On a lifting arm, an M20 rod limits the downward travel. It slides through a block that is carried on the arm, until a nut on the rod, 30 mm across flats, strikes the block's end. The blow is 50 kN along the rod.

The block hangs on two trunnions, one at each side, between cheeks 12 mm thick and 56 mm apart. Each trunnion has a shank 22.04 mm in diameter and 15 mm long that is pressed into the block; their common axis crosses the rod's. As the arm swings, the block tilts by no more than 4° to it. From the trunnions' axis there are 30 mm up to a lid and 70 mm down to the arm.

The rod must never bind. 120 a year, painted, indoors.

Everything here happens where two axes cross, so a solid block with two crossing holes does the job. C45 flat bar of 55 × 45 mm, bright drawn, would need no milling, but it's too soft for the trunnions' seats. So I saw 50 mm off a bar of 42CrMo4, bought quenched and tempered, mill it to 55 × 45 mm, drill and ream.

At 55 mm wide it has 0.5 mm at each cheek. At 45 mm high its corner rises to about 24 mm when tilted, under the 30 mm lid.

The rod's hole is 21 mm, half a millimetre of play all round, so the rod slides without binding. The nut's round face, at least 27.7 mm across, bears on 256 mm², which is 195 MPa at 50 kN.

The cross hole is reamed 22 mm right through, in one pass, so both trunnions are in line. Each shank presses on its seat with 25 kN / (22 × 15) = 76 MPa on average. But the middle of the cheek is 6.5 mm outside the block, and that lever tilts the shank: at the seat's mouth the pressure is 25 kN × (4 × 15 + 6 × 6.5) / (22 × 15²) = 500 MPa. C45 bar of this size yields at about 360 MPa, so its seats would give by the mouth and the trunnions could work loose. The block's 42CrMo4 yields at about 650 MPa, so its seats hold. The shanks bear the same 500 MPa, so in C45 they would give too and could still work loose. I'm asking the trunnions' designer for the same steel, quenched and tempered, and it must change before any are made; their size stays. The shanks end 12.5 mm from the centre, 2 mm clear of the rod's hole.

The part in FreeCAD (millimetres):

```python
"""Stop block, of 42CrMo4, quenched and tempered for the pressure at the mouths of the trunnions' seats."""

import FreeCAD as App
import Part
from FreeCAD import Vector

BLOCK_L = 50
BLOCK_W = 55
BLOCK_H = 45
TRUNNION_SEAT = 22
X = Vector(1, 0, 0)
Y = Vector(0, 1, 0)


def drill(part, at, way, d, depth):
    return part.cut(Part.makeCylinder(d / 2, depth, at, way))


swivel = Part.makeBox(BLOCK_L, BLOCK_W, BLOCK_H, Vector(-BLOCK_L / 2, -BLOCK_W / 2, -BLOCK_H / 2))
swivel = drill(swivel, Vector(-BLOCK_L / 2, 0, 0), X, 21, BLOCK_L)
swivel = drill(swivel, Vector(0, -BLOCK_W / 2, 0), Y, TRUNNION_SEAT, BLOCK_W)

result = swivel.removeSplitter()
Part.show(result)
```
